A drone's arm is a phenolic laminate tube, 35 mm outside and 31 mm inside. A split nylon socket has to grip it hard without crushing it or wearing it, so a sleeve goes between them. Please design that sleeve.

Measure from the sleeve's inner end, which butts against a shoulder in the socket. The socket's bore is 42 mm and grips the first 46 mm. Beyond that the sleeve may run on freely. Two 5 mm dowels, opposite each other at 22 mm, must pass through tube and sleeve and stand out into the socket; they fix the arm's length and rotation. Three motor cables and their 24 x 11 mm plug pass through the tube.

Worst load: 150 N square to the tube, 359 mm from the datum. It sits outdoors in spray. 4,000 a year.

At the socket's mouth the load bends the arm with 150 x 313 = 47 N m. The sleeve alone would see 13 MPa there, which is little for 6061 aluminium. It is turned and bored from tube, so bore and outside run true to each other.

It is 62 mm long, 16 mm more than the socket grips. The laminate thus leaves the sleeve away from the clamp's edge, where the moment has dropped to 44.6 N m.

The bore is 35.2 mm, which leaves 0.1 mm all round for adhesive over 60 mm of length. A 2 mm lip at the inner end stops the tube. Its 31 mm opening matches the tube's inside, so the plug meets no step.

The cross hole is reamed to 5.05 mm for the dowels. Outer edges have 1 mm chamfers to enter the socket, and the inner edges 0.5 mm, which spares the cables.

CAD program (CadQuery, mm):

```python
"""Ferrule. Bonded on the tube's root, against its lip. Two dowels through both stand out into the socket's halves."""

import cadquery as cq

TUBE_D = 35
TUBE_WALL = 2
FERRULE_FROM = 26
FERRULE_LIP = 2
FERRULE_D = 42
FERRULE_L = 62
DOWEL_X = 48
PEG_HOLE = 5.05

FERRULE_BORE, TUBE_BORE, FERRULE_CHAMFER, FERRULE_LEAD = TUBE_D + 0.2, TUBE_D - 2 * TUBE_WALL, 1, 0.5

ferrule = (
    cq.Workplane("XY")
    .circle(FERRULE_D / 2)
    .extrude(FERRULE_L)
    .edges("%CIRCLE")
    .chamfer(FERRULE_CHAMFER)
    .faces(">Z")
    .workplane(origin=(0, 0, FERRULE_L))
    .cboreHole(TUBE_BORE, FERRULE_BORE, FERRULE_L - FERRULE_LIP)
    .faces("<Z")
    .edges(cq.selectors.RadiusNthSelector(0))
    .chamfer(FERRULE_LEAD)
    .faces(">Z")
    .edges(cq.selectors.RadiusNthSelector(0))
    .chamfer(FERRULE_LEAD)
)

peg_hole = (
    cq.Workplane("YZ", origin=(0, 0, DOWEL_X - FERRULE_FROM))
    .circle(PEG_HOLE / 2)
    .extrude(FERRULE_D, both=True)
)

result = ferrule.cut(peg_hole)
```
